We need the fixed guide of a spring-loaded gripper stem, 3,000 a year. It hangs in a robot bracket 3 to 10 mm thick with a 16.5 mm hole, between two M16 × 1.5 nuts 4.5 mm thick.

Heights are from its lower face. A bronze bush, 10.02 mm outside and 15 mm long, goes in from below and guides a 7.95 mm stem, which must touch nothing else. A spring, 10.9 mm inside and 12.5 mm outside, pushes on the lower face with up to 10 N and needs centring. An 11 mm washer under the stem's head lands on the top face.

A guide pin, 4.04 mm in diameter, enters square to the axis at 17.5 mm. Its outer face lies 7 mm from the axis, and a nut must pass over it. The pin brings 300 N along the axis. A knock brings 150 N sideways, 34.5 mm below the lower face. The pin's direction must show from outside.

Two nuts, a 10 mm plate and a 1 mm chamfer at each end add up to 21 mm, so that is the length. I turn it from brass C360 bar, which threads cleanly, and nickel plate it.

The bush's seat is 10 mm in diameter and 14 mm deep, held to H7 after plating because only the press fit keeps the bush in. The last 1 mm of the bush stands out and centres the spring. Above the seat the bore is 8.2 mm, clear of the stem. The pin hole lies midway between the seat's shoulder and the top face. It is 4 mm in diameter, also H7 after plating, because only a press of 0.028 to 0.04 mm keeps the pin in.

A flat 7 mm from the axis shows the pin's direction, gives its hole a square start and can key the bushing in a D-shaped hole. Flat and hole are cut in one set-up.

The knock acts 40 mm below the plate: 6,000 N mm on the threaded tube, 14.2 mm at the root and 10 mm inside, is about 29 MPa.

The model, in build123d:

```python
"""Bushing."""

import math
from build123d import *

EDGE = 0.3  # broken edges and small lead-ins
PIN_D = 4
MOUNT_D, MOUNT_PITCH = 16, 1.5
THREAD_ANGLE, THREAD_DEPTH, THREAD_ROOT = 60, 0.92, 0.25  # angle between the flanks in degrees, depth, and width at the root
BUSH_L, BUSH_CHAMFER = 21, 1
BUSH_FLAT = 7  # from the axis, at the back; it shows the pin's direction, and can key the bushing in its bracket
BUSH_BORE_D, BUSH_MOUTH = 8.2, 0.2  # clear of the stem, which runs in the liner alone
LINER_D = 10
LINER_SEAT = 14  # the rest of the liner stands out and centres the spring
PIN_H = (LINER_SEAT + BUSH_L) / 2  # above the bushing's lower face


def corner(section, r, z):
    """The corner of a half section that lies nearest to radius r and height z."""
    return section.vertices().sort_by_distance((r, z, 0))[0]


def make_thread_turn():
    root, depth = MOUNT_D / 2 - THREAD_DEPTH, 1.1 * THREAD_DEPTH
    mouth = THREAD_ROOT / 2 + depth * math.tan(math.radians(THREAD_ANGLE / 2))
    with BuildPart() as turn:
        with BuildLine() as path:
            Helix(MOUNT_PITCH, MOUNT_PITCH, MOUNT_D / 2)
        with BuildSketch(Plane.XZ):
            Polygon((root, -THREAD_ROOT / 2), (root + depth, -mouth), (root + depth, mouth), (root, THREAD_ROOT / 2), align=None)
        sweep(path=path.line, is_frenet=True)
    return turn.part


r = MOUNT_D / 2
turn = make_thread_turn()
with BuildPart() as bushing:
    with BuildSketch(Plane.XZ) as section:
        Polygon((LINER_D / 2, 0), (r, 0), (r, BUSH_L), (BUSH_BORE_D / 2, BUSH_L), (BUSH_BORE_D / 2, LINER_SEAT),
                (LINER_D / 2, LINER_SEAT), align=None)
        chamfer([corner(section, r, 0), corner(section, r, BUSH_L)], BUSH_CHAMFER)
        chamfer(corner(section, LINER_D / 2, 0), EDGE)
        chamfer(corner(section, BUSH_BORE_D / 2, BUSH_L), BUSH_MOUTH)
    revolve(axis=Axis.Z)
    for k in range(-1, math.ceil(BUSH_L / MOUNT_PITCH) + 1):
        with Locations((0, 0, k * MOUNT_PITCH)):
            add(turn, mode=Mode.SUBTRACT)
    back = Plane((0, BUSH_FLAT, PIN_H), x_dir=(1, 0, 0), z_dir=(0, 1, 0))
    split(bisect_by=back, keep=Keep.BOTTOM)
    with Locations(back):
        CounterSinkHole(PIN_D / 2, PIN_D / 2 + BUSH_MOUTH, BUSH_FLAT, 90)

result = bushing.part
```
